Front closure of an outdoor camera pod. Origin: centre of the pod tube's front mouth; x across, z up.

- Tube: outside 102 × 104 mm, corners 10. Inside 96.8 × 98.8 mm for the first 8.5 mm, then 96 × 98 mm. Countersunk M3 holes at x ±18, top and bottom, 6 mm in from the mouth.
- Camera: 46 mm wide, with a 38 mm lens on the axis x 0, z −7. Its body starts 9 mm ahead of the mouth, its 44 mm lens barrel 17 mm ahead. Its carrier bolts to this part at z −38 by two M3 screws at x ±12, 17.5 mm inside the tube.
- Window: glass, 57 × 3 mm.
- Two lamps: 19 mm flange, 3 mm thick; 12 mm body, 14 mm long in all.
- Wiper drive: 8 mm neck, 16 mm body, O-ring 9 × 1.5 under its shoulder. The blade wipes from 24 to 75 mm off its shaft, over 90° from upright.

It must keep out driven rain. 100 a year.

Seats for glass, lamps, drive and seal all have to be true to each other, so the cap is milled from 6061 plate in two set-ups and powder coated. That takes a five-axis machine, which also reaches the screw holes in top and underside. Spigot, seats, bores and threads are masked: the coat, up to 0.1 mm thick, would fill the gap round the glass.

It stands 24 mm ahead of the tube, and a 22 mm spigot enters it. An O-ring groove lies 11 mm in, beyond the tube's screw holes, so they cannot leak. A 1.5 mm cord is squeezed to 1.2 mm there. Roof and floor are 14 mm thick, and still 11 mm in the spigot, which keeps the M3 threads blind.

The face is 6 mm thick. The window lies flush in a 3 mm recess with a 50 mm opening behind it. The lamps sit above it, at x ±24, z 36.

The wiper's shaft is at x 32, z −35. Its body just clears the camera there, and at 42.5 mm from the lens axis the blade covers the 38 mm lens but for 0.5 mm at its near edge. The glass nearest the shaft stays unwiped.

The carrier's screws are sunk into the spigot's underside, inside the seal.

The model, in CadQuery:

```python
"""Zoom cap. The origin lies on the pod's tilt axis, 61 mm behind the centre of the tube's front mouth; the face looks toward -y, and z is up."""

import cadquery as cq

POD = (102, 104)
POD_R = 10
CAP_EDGE = 1.5
POD_LAND, POD_RELIEF, RELIEF_L = 3, 2.6, 8.5  # walls of the milled mouths: where the O-ring seals, and where it passes the screw holes
POD_Y = (-85, -61, 76, 86)  # from the tilt axis: face, tube's front, tube's rear, back
SPIGOT_L = 22
CAP_SCREW_X = 18
CAP_SCREW_IN = 6
CAP_FACE = 6
CAP_ROOF = 14
CAP_THREAD = 7
WIPER_BODY = 16
WIPER_GLAND = (12, 1.15)
LENS_Z, LENS_D, LAMP_AT, LAMP_D = -7, 57, (24, 36), 19
WIPER_AT = (32, -35)
SLED_X = 12
SLED_Y = -43.5
SIDES = (1, -1)  # left, right
PITCH = {2: 0.4, 3: 0.5, 4: 0.7, 5: 0.8, 6: 1, 8: 1.25}
CLEAR = {2: 2.4, 3: 3.4, 4: 4.5, 5: 5.5, 6: 6.6, 8: 9}
SINK_D = 6.9
LEAD_IN = 0.5


def front(y):
    """The plane (x, z) at y; it looks ahead."""
    return cq.Workplane("XZ", origin=(0, y, 0))


def panel(size, radius, y, length):
    """A centred block with round corners, from y toward the rear."""
    return front(y).rect(*size).extrude(-length).edges("|Y").fillet(radius)


def pod_plan(y, length, inset=0):
    return panel((POD[0] - 2 * inset, POD[1] - 2 * inset), POD_R - inset, y, length)


def drill(body, y, places, d, depth):
    """Holes that run from y toward the rear."""
    return body.copyWorkplane(front(y)).pushPoints(places).circle(d / 2).cutBlind(-depth)


def tap(body, plane, places, d, depth):
    """Blind threads, with the tap drill's run-out."""
    for size, deep in ((d, depth), (d - PITCH[d], depth + 3 * PITCH[d])):
        body = body.copyWorkplane(cq.Workplane(plane)).pushPoints(places).hole(size, deep)
    return body


SPIGOT_INSET, CAP_ROOM, CAP_ROOM_R, RING_AT, RING_W, RING_DEPTH = POD_LAND + 0.15, 9, 8.5, 11, 2, 1.05  # the O-ring lies inboard of the tube's screw holes
STEP_INSET, STEP_L = POD_RELIEF + 0.15, RELIEF_L - 0.3  # the screws bear on this step of the spigot


def pod_cap(face, joint, wall=CAP_FACE, edge=CAP_EDGE):
    """A cap from its face to its joint with the tube, with spigot, O-ring groove and room inside."""
    groove = joint + RING_AT
    ring = pod_plan(groove, RING_W).cut(pod_plan(groove, RING_W, SPIGOT_INSET + RING_DEPTH))
    room = panel((POD[0] - 2 * CAP_ROOM, POD[1] - 2 * CAP_ROOF), CAP_ROOM_R, face + wall, 50)
    cap = (
        pod_plan(face, joint - face).faces("<Y").edges().chamfer(edge)
        .union(pod_plan(joint, SPIGOT_L, SPIGOT_INSET).faces(">Y").edges().chamfer(LEAD_IN))
        .union(pod_plan(joint, STEP_L, STEP_INSET))
        .cut(ring)
        .cut(room)
    )
    for s in SIDES:
        plane = cq.Plane((0, joint + CAP_SCREW_IN, s * (POD[1] / 2 - STEP_INSET)), (1, 0, 0), (0, 0, s))
        cap = tap(cap, plane, [(-CAP_SCREW_X, 0), (CAP_SCREW_X, 0)], 3, CAP_THREAD)
    return cap


LENS, WIPER = (0, LENS_Z), WIPER_AT
LAMPS = [(s * LAMP_AT[0], LAMP_AT[1]) for s in SIDES]
LAMP_L = 14
CAP_L = POD_Y[1] - POD_Y[0] + SPIGOT_L
SLED_SCREWS = [(s * SLED_X, 0) for s in SIDES]

cap = pod_cap(*POD_Y[:2])
cap = drill(cap, POD_Y[0], [LENS], LENS_D + 0.2, 3)
cap = drill(cap, POD_Y[0], [LENS], LENS_D - 7, CAP_FACE + 1)
cap = drill(cap, POD_Y[0], LAMPS, LAMP_D + 0.25, 3)
cap = drill(cap, POD_Y[0], LAMPS, 12.2, LAMP_L + 1)
cap = drill(cap, POD_Y[0], [WIPER], 8.2, CAP_FACE)
cap = drill(cap, POD_Y[0] + CAP_FACE, [WIPER], WIPER_BODY + 1, CAP_L - CAP_FACE)
cap = drill(cap, POD_Y[0] + CAP_FACE - WIPER_GLAND[1], [WIPER], *WIPER_GLAND)  # for the drive's O-ring

sled_plane = cq.Plane((0, SLED_Y, SPIGOT_INSET - POD[1] / 2), (1, 0, 0), (0, 0, -1))
cap = (
    cap.copyWorkplane(cq.Workplane(sled_plane))
    .pushPoints(SLED_SCREWS)
    .cskHole(CLEAR[3], SINK_D, 90, CAP_ROOF)
)

result = cap
```
